- One sheet of the outer magnetic ring of an eight-pole servo motor. The ring is also the motor's outer wall.
- 56 sheets make 28 mm of ring; 1,120,000 a year.
- Datum: motor axis, x and y square to the flats.
- The brackets at both ends are 86 mm square, with 14 × 14 corner channels (root R6.5, edges R4) that must run through for screws and a key.
- Twelve teeth, 6.5 wide, at 15° + 30°k, are pushed in along the axis. They end at radius 38.95 in a dovetail: 3.8 wide at radius 38.65, 5.4 at radius 40.6.
- Four M4 screws pass at (±37, ±23), and a 3 mm pin at (39.5, 17.5).
- Field up to 300 Hz; torque 5.9 N m.

At 300 Hz a solid ring would heat up, so it is built from 0.5 mm M400-50A sheets, stamped in a progressive die.

The bore is 78 mm, which leaves 4 mm of iron at the middle of each flat. The yoke takes about half of a tooth's flux each way, and half of 6.5 mm is 3.25. The dovetail grooves follow the teeth with 0.05 mm of play on every face: enough to push a whole set of teeth in, yet a small gap for the flux. About 3 mm of iron remains behind each groove.

Holes of 4.5 mm pass the screws. The pin's hole is 3.2 mm, as the pin needs to clock the ring and not centre it.

The stack is held by four welds across the sheets. Each runs in a groove 0.7 mm deep in a channel's flank, off the outer flats.

The model, in FreeCAD:

```python
"""Yoke lamination."""

import math
import FreeCAD as App
import Part
from FreeCAD import Vector

FRAME = 86
CHANNEL, CHANNEL_R, EDGE_R = 14, 6.5, 4  # corner channels that let a key reach the mounting screws
DOWEL_SPOT = (39.5, 17.5)
DOWEL_HOLE = 3.2
EAR = (37, 23)  # middle of each of the eight ears beside the channels
TIE_SPOTS = [(a * EAR[0], b * EAR[1]) for a in (1, -1) for b in (1, -1)]
CLEAR = {2.5: 2.9, 3: 3.4, 4: 4.5, 6: 6.6}  # ISO 273 medium
SHEET = 0.5
WELD_HEIGHT, WELD_R, WELD_DEPTH = 37.5, 1.2, 0.7  # grooves for the TIG seams across the sheets
TEETH = 12
YOKE_BORE = 78
DOVETAIL_NECK, DOVETAIL_W, DOVETAIL_H, PUNCH_R = 3.8, 5.4, 1.6, 0.3
TOOTH_PLAY = 0.05
TOOTH_ANGLES = [(k + 0.5) * 360 / TEETH for k in range(TEETH)]


def discs(diameter, spots=((0, 0),)):
    return [Part.makeCylinder(diameter / 2, SHEET, Vector(x, y, 0)) for x, y in spots]


def upright_edges(shape):
    return [e for e in shape.Edges if abs(e.CenterOfMass.z - SHEET / 2) < 1e-6]


def body_outline():
    """The square with its four corner channels."""
    side = FRAME
    short = side - 2 * CHANNEL
    wide = Part.makeBox(side, short, SHEET, Vector(-side / 2, -short / 2, 0))
    tall = Part.makeBox(short, side, SHEET, Vector(-short / 2, -side / 2, 0))
    body = wide.fuse(tall).removeSplitter()

    # the four inner corners lie nearest the axis
    limit = math.hypot(short / 2, short / 2) + 0.1
    outer = [e for e in upright_edges(body) if math.hypot(e.CenterOfMass.x, e.CenterOfMass.y) > limit]
    body = body.makeFillet(EDGE_R, outer)
    inner = [e for e in upright_edges(body) if math.hypot(e.CenterOfMass.x, e.CenterOfMass.y) < limit]
    return body.makeFillet(CHANNEL_R, inner)


def dovetails(play=0):
    root, tip = math.sqrt((YOKE_BORE / 2) ** 2 - (DOVETAIL_NECK / 2) ** 2), YOKE_BORE / 2 + DOVETAIL_H
    neck = root - PUNCH_R
    slant = math.atan2((DOVETAIL_W - DOVETAIL_NECK) / 2, tip - neck)
    # play is measured square to the slanted flanks
    widen = play / math.cos(slant)
    side = [
        (tip + play, DOVETAIL_W / 2 + play * math.tan(slant) + widen),
        (neck, DOVETAIL_NECK / 2 + widen),
    ]
    points = [Vector(x, y, 0) for x, y in side + [(x, -y) for x, y in side[::-1]]]
    profile = Part.Face(Part.makePolygon(points + points[:1]))
    tooth = profile.extrude(Vector(0, 0, SHEET))
    corners = [e for e in upright_edges(tooth) if e.CenterOfMass.x > tip - 0.1]
    tooth = tooth.makeFillet(PUNCH_R + play, corners)
    return [tooth.rotated(Vector(0, 0, 0), Vector(0, 0, 1), angle) for angle in TOOTH_ANGLES]


bore = YOKE_BORE
play = TOOTH_PLAY

flank = FRAME / 2 - CHANNEL + WELD_R - WELD_DEPTH
weld_spots = [(a * flank, b * WELD_HEIGHT) for a in (1, -1) for b in (1, -1)]

lamination = body_outline()
lamination = lamination.cut(discs(2 * WELD_R, weld_spots))
lamination = lamination.cut(discs(bore))
lamination = lamination.cut(dovetails(play))
lamination = lamination.cut(discs(CLEAR[4], TIE_SPOTS) + discs(DOWEL_HOLE, [DOWEL_SPOT]))

result = lamination.removeSplitter()
Part.show(result)
```
